- One of a pair of switch blades; each carries 2000 A, and 62.5 kA peak in a fault.
- Datum: the blade's middle, x along it, z up.
- Fixed contacts touch its inner face from x = -152 to -98 and from 128 to 152. Its partner's inner face is 52 mm away.
- M10 tie bolts at x = ±117; it swings 92 degrees about the left one. A wall stands 88 mm behind that pivot.
- Steel seats lie at z = -70 beyond x = ±145.
- Sliding 11.9 mm rods at x = ±30, z = 0.
- 9.9 mm pins at (±16, ±25), (34, -18) and (80, 0); a 6 mm pin at (-31, 50).
- Edge strips: six M6 each at z = ±56, 44 mm apart.
- Mass: at most 9 kg, as it is lifted by hand power.
- 1,800 a year.

Hard-drawn copper bar, 140 x 20 mm with rounded edges, already has the section, so the blade is sawn off, its ends milled, and all holes made in one set-up. That keeps pivot, rods and pins in line with the other blade. The faces are silvered.

At 300 mm it laps the jaw contact by 22 mm. The ends have 12 mm corners, which lift them off the seats and keep the swinging heel within 74 mm of the pivot.

Across the guide pin holes 2400 mm² remain, so 2000 A makes 0.83 A/mm². In a fault the pair attracts with about 8 kN per metre, as bars so tall and close pull with only 0.7 of the force between thin wires; over the 226 mm between contacts that bends the blade with roughly 6 MPa.

The mass is about 7.3 kg. Holes for the 9.9 mm pins are 10 mm and rod holes 12 mm, so both slide. The M6 holes are tapped in the copper.

The model, in build123d:

```python
"""Blade, lying flat: x runs along it, y is the brief's z (up), and z goes through the thickness, from 0 at one face to 20 at the other."""

from build123d import *

edge_radius = 2
blade_length = 300
blade_height = 140
blade_thick = 20
blade_corner = 12
tie_x = 117
tie_d = 10
strip_screws, strip_screw_pitch, strip_screw_z, strip_thread = 6, 44, 56, 6
guide_d = 10
guide_x = 16
guide_z = 25
rod_x = 30
rod_d = 12
catch_x = 34
catch_z = -18
block_pin_x = 80
return_x = -31
hanger_z = 50
hanger_d = 6
slider_guides = [(sx * guide_x, sz * guide_z) for sx in (-1, 1) for sz in (-1, 1)]
cross_pins = [*slider_guides, (catch_x, catch_z), (block_pin_x, 0)]
easy = 0.1
free = 0.2

with BuildPart() as blade:
    with BuildSketch():
        RectangleRounded(blade_length, blade_height, blade_corner)
    extrude(amount=blade_thick)
    fillet(blade.edges().group_by(Axis.Z)[0] + blade.edges().group_by(Axis.Z)[-1], edge_radius)
    with GridLocations(2 * tie_x, 0, 2, 1):
        Hole((tie_d + easy) / 2)
    with GridLocations(2 * rod_x, 0, 2, 1):
        Hole(rod_d / 2)
    with Locations(*cross_pins):
        Hole(guide_d / 2)
    with Locations((return_x, hanger_z)):
        Hole((hanger_d + free) / 2)
    with GridLocations(strip_screw_pitch, 2 * strip_screw_z, strip_screws, 2):
        Hole(strip_thread / 2)

result = blade.part
```
